Design the pinion by which a servo motor drives one of a robot's wrist shafts. Distances run from the motor's mounting face along its shaft.

- Motor shaft: 22 mm, ending at 34 mm, with an M6 thread 18 mm deep in its end. Its key is 6 mm wide, stands 2.5 mm proud and lies between 11 and 31 mm. The motor's pilot ends at 5 mm.
- Driven wheel: 54 teeth, module 2, 20°, on a centre distance of 91 mm, with teeth from 27 to 41 mm.
- The pinion leaves with the motor through an 82 mm opening. Beyond it the room is 84 mm across and ends at 56 mm.
- Peak torque 23.3 N m, up to 4,000 rpm, both ways, in grease.
- One per robot, 400 robots a year.

A 91 mm centre distance at module 2 needs 91 teeth in all, so the pinion gets 37. Its tips are 78 mm across and pass the 82 mm opening. The tooth force is 23.3 / 0.037 = 630 N, which over a 14 mm face gives roughly 60 MPa at the root. Wear decides the steel, so it is 16MnCr5, turned, hobbed and case-hardened.

The teeth lie over the shaft's end. I make the bore blind, with a 10 mm web that an M6 screw pulls against the shaft; the screw's head ends at 50 mm, inside the room. A 36 mm hub runs back to 10 mm, clear of the motor's pilot, and takes the whole key. Over the keyway 4.2 mm of wall remains.

A slotting tool can't stop dead in a blind hole, so a groove 29 mm across and 4 wide at the bore's floor lets it run out.

The model, in FreeCAD:

```python
"""Twist pinion."""

import math
import FreeCAD as App
import Part
from FreeCAD import Vector

CLEARANCE = 6.6  # M6
CHAMFER = 0.5
BACKLASH = 0.05  # off each tooth


def polar(radius, angle):
    return radius * math.cos(math.radians(angle)), radius * math.sin(math.radians(angle))


def tooth_half_angle(module, teeth, radius):
    """Half the angle that a 20 degree involute tooth covers at a radius."""
    pitch = module * teeth / 2
    base = pitch * math.cos(math.radians(20))

    def involute(r):
        a = math.acos(min(1, base / r))
        return math.tan(a) - a

    return math.degrees((math.pi * module / 2 - BACKLASH) / (2 * pitch) + involute(pitch) - involute(radius))


def gear_outline(module, teeth, z):
    """A spur gear with a tooth on +X."""
    pitch = module * teeth / 2
    tip, root = pitch + module, pitch - 1.25 * module
    low = max(pitch * math.cos(math.radians(20)), root)
    middle = low + 0.45 * (tip - low)

    def at(k, r, side):
        return Vector(*polar(r, 360 * k / teeth + side * tooth_half_angle(module, teeth, r)), z)

    edges = []
    for k in range(teeth):
        gap = [at(k, low, 1), at(k, root, 1), at(k + 1, root, -1), at(k + 1, low, -1)]
        edges.append(Part.Arc(at(k, low, -1), at(k, middle, -1), at(k, tip, -1)).toShape())
        edges.append(Part.LineSegment(at(k, tip, -1), at(k, tip, 1)).toShape())
        edges.append(Part.Arc(at(k, tip, 1), at(k, middle, 1), at(k, low, 1)).toShape())
        edges += [Part.LineSegment(a, b).toShape() for a, b in zip(gap, gap[1:])]
    return Part.Face(Part.Wire(edges))


def cut_teeth(blank, module, teeth, z0, z1):
    """Cuts the gaps into a blank of the tip diameter."""
    rim = Part.makeCylinder(module * (teeth / 2 + 3), z1 - z0, Vector(0, 0, z0))
    gear = gear_outline(module * 1.0005, teeth, z0).extrude(Vector(0, 0, z1 - z0))
    return blank.cut(rim.cut(gear))


# The flange's face is z = 0, the shaft points to -z
MOTOR_SHAFT, MOTOR_SHAFT_LENGTH = 22, 34
MOTOR_KEY = (6, 2.5)  # width, height over the shaft
MOTOR_PILOT = 5
W_MODULE, W_TEETH = 2, 37
PLATE_X = 150
WHEEL_X = (177, 191)
PINION_D = W_MODULE * (W_TEETH + 2)
PINION_SLEEVE, PINION_WEB = 36, 10
KEYWAY_RELIEF = 4  # a groove at the floor of a blind bore, in which the slotting tool runs out

high, low = (PLATE_X - x for x in WHEEL_X)
floor = -MOTOR_SHAFT_LENGTH
seat, top = floor - PINION_WEB, -MOTOR_PILOT - 5

# The blank, as (radius, z)
sleeve, tip = PINION_SLEEVE / 2, PINION_D / 2
bore, screw = MOTOR_SHAFT / 2, CLEARANCE / 2
outside = [
    (sleeve - CHAMFER, seat), (sleeve, seat + CHAMFER), (sleeve, low),
    (tip - CHAMFER, low), (tip, low + CHAMFER), (tip, high - CHAMFER), (tip - CHAMFER, high),
    (sleeve, high), (sleeve, top - CHAMFER), (sleeve - CHAMFER, top),
]
inside = [
    (screw + CHAMFER, seat), (screw, seat + CHAMFER), (screw, floor - CHAMFER), (screw + CHAMFER, floor),
    (bore, floor), (bore, top - CHAMFER), (bore + CHAMFER, top),
]
points = [Vector(r, 0, z) for r, z in outside + inside[::-1]]
profile = Part.Face(Part.makePolygon(points + points[:1]))
pinion = profile.revolve(Vector(0, 0, 0), Vector(0, 0, 1), 360)

width, depth = MOTOR_KEY[0], MOTOR_KEY[1] + 0.3
relief_d = math.ceil(MOTOR_SHAFT + 2 * depth + 1)
pinion = pinion.cut(Part.makeCylinder(relief_d / 2, KEYWAY_RELIEF, Vector(0, 0, floor)))

pinion = cut_teeth(pinion, W_MODULE, W_TEETH, low, high)

keyway_start = floor + KEYWAY_RELIEF - 1
keyway = Part.makeBox(bore + depth, width, top - keyway_start, Vector(0, -width / 2, keyway_start))
pinion = pinion.cut(keyway)

result = pinion
Part.show(result)
```
